The cloth back of our folding chair is a band 190 mm high with a pleat near the right post. The pleat opens so that the posts can spread during folding. In use this part holds it shut, and the user peels it open each time.

It is sewn into the seam of the right post's sleeve with a 10 mm allowance. The pleat's fold ends 8.4 mm from where that allowance starts, toward the middle of the back. From there on the band is flat, but for the 10 mm hems along its upper and lower edges. These are turned to this part's side and leave 170 mm between them. Over the pleat and the closed fastening, the part must run 7.9 mm further out than at the seam.

The fastening is hook and loop, 38 mm along the band by 144 high and 3 thick when closed. The band pulls with up to 280 N. Black, outdoors, 50,000 a year.

The pull should load the hook and loop in shear, so the flap lies flat on the band and runs straight from the seam across the pleat. It is coated polyester, the same sort of cloth as a chair back needs, cut and folded from one piece.

From the 10 mm seam allowance it climbs 7.9 mm in a 60 degree ramp, then lies level. Without that step the cloth would pucker over the pleat.

The level part is 50 mm long and 161 high over its folded edges. The tape starts where the band becomes flat and takes 38 mm, and the last 10 mm or so stay free as a grip for peeling.

Three edges have 6 mm hems, turned toward the band. Between the upper and lower hems are 145 mm, so the 144 mm tape fits between them and the flap closes flat. The 161 mm height also fits between the band's own hems, which are 170 mm apart.

The model, in FreeCAD:

```python
"""Back flap. Sewn into the right sleeve's seam; its hook and loop carries the band's pull past the pleat.

The origin is at the top of the ramp, in the middle of the level part's thickness and height, 6.9 mm from where
the seam allowance starts. +X points to the right post, +Y up and +Z away from the band.
"""

import FreeCAD as App
import Part
from FreeCAD import Vector
from math import cos, radians, sin

CLOTH = 1  # coated 600D; one thickness for all the chair's cloth
SEAM_GAP = 0.1
FOLD_R = 1.5
LAP = 10
LAYER = CLOTH + SEAM_GAP
TAPE_T = 3  # hook and loop, mated
PLEAT_T = 4 * FOLD_R
BACK_FLAP_W = 48
BACK_FLAP_H = 157
BACK_FLAP_HEM = 6


def hem(x, y, heading, length, width):
    """A strip folded under the panel's edge at x, y."""
    inner, outer = FOLD_R - CLOTH / 2, FOLD_R + CLOTH / 2
    y0 = -length / 2
    outer_arc = Part.Arc(
        Vector(0, y0, CLOTH / 2), Vector(outer, y0, -FOLD_R), Vector(0, y0, -FOLD_R - outer)
    ).toShape()
    strip = Part.makePolygon([
        Vector(0, y0, -FOLD_R - outer),
        Vector(-width, y0, -FOLD_R - outer),
        Vector(-width, y0, -FOLD_R - inner),
        Vector(0, y0, -FOLD_R - inner),
    ])
    inner_arc = Part.Arc(
        Vector(0, y0, -FOLD_R - inner), Vector(inner, y0, -FOLD_R), Vector(0, y0, -CLOTH / 2)
    ).toShape()
    end = Part.makeLine(Vector(0, y0, -CLOTH / 2), Vector(0, y0, CLOTH / 2))
    profile = Part.Wire([outer_arc, *strip.Edges, inner_arc, end])
    solid = Part.Face(profile).extrude(Vector(0, length, 0))
    solid.Placement = App.Placement(Vector(x, y, 0), App.Rotation(Vector(0, 0, 1), heading))
    return solid


FLAP_STEP, FLAP_BEND = PLEAT_T + TAPE_T - LAYER, 2  # the flap climbs from the sleeve's lap over the pleat
FLAP_RAMP = (FLAP_STEP - FLAP_BEND) / sin(radians(60))
FLAP_RUN = 2 * FLAP_BEND * sin(radians(60)) + FLAP_RAMP * cos(radians(60))
INNER, OUTER = FLAP_BEND - CLOTH / 2, FLAP_BEND + CLOTH / 2


def first(r, angle):
    """A point on the bend at the panel, angle from +Z towards +X."""
    return Vector(r * sin(radians(angle)), -BACK_FLAP_H / 2, -FLAP_BEND + r * cos(radians(angle)))


def second(r, angle):
    """A point on the bend at the lap, angle from -Z towards -X."""
    return Vector(
        FLAP_RUN - r * sin(radians(angle)),
        -BACK_FLAP_H / 2,
        FLAP_BEND - FLAP_STEP - r * cos(radians(angle)),
    )


panel = Part.makeBox(
    BACK_FLAP_W, BACK_FLAP_H, CLOTH, Vector(-BACK_FLAP_W, -BACK_FLAP_H / 2, -CLOTH / 2)
)

lap = Part.makePolygon([
    second(INNER, 0),
    Vector(FLAP_RUN + LAP, -BACK_FLAP_H / 2, -FLAP_STEP + CLOTH / 2),
    Vector(FLAP_RUN + LAP, -BACK_FLAP_H / 2, -FLAP_STEP - CLOTH / 2),
    second(OUTER, 0),
])
flap_profile = Part.Wire([
    Part.Arc(first(OUTER, 0), first(OUTER, 30), first(OUTER, 60)).toShape(),
    Part.makeLine(first(OUTER, 60), second(INNER, 60)),
    Part.Arc(second(INNER, 60), second(INNER, 30), second(INNER, 0)).toShape(),
    *lap.Edges,
    Part.Arc(second(OUTER, 0), second(OUTER, 30), second(OUTER, 60)).toShape(),
    Part.makeLine(second(OUTER, 60), first(INNER, 60)),
    Part.Arc(first(INNER, 60), first(INNER, 30), first(INNER, 0)).toShape(),
    Part.makeLine(first(INNER, 0), first(OUTER, 0)),
])
flap = Part.Face(flap_profile).extrude(Vector(0, BACK_FLAP_H, 0))

hems = [hem(-BACK_FLAP_W, 0, 180, BACK_FLAP_H - 2 * BACK_FLAP_HEM - 2, BACK_FLAP_HEM)]
for s in (1, -1):
    hems.append(
        hem(-BACK_FLAP_W / 2, s * BACK_FLAP_H / 2, 90 * s, BACK_FLAP_W - 2, BACK_FLAP_HEM)
    )

result = panel.multiFuse([flap, *hems]).removeSplitter()
Part.show(result)
```
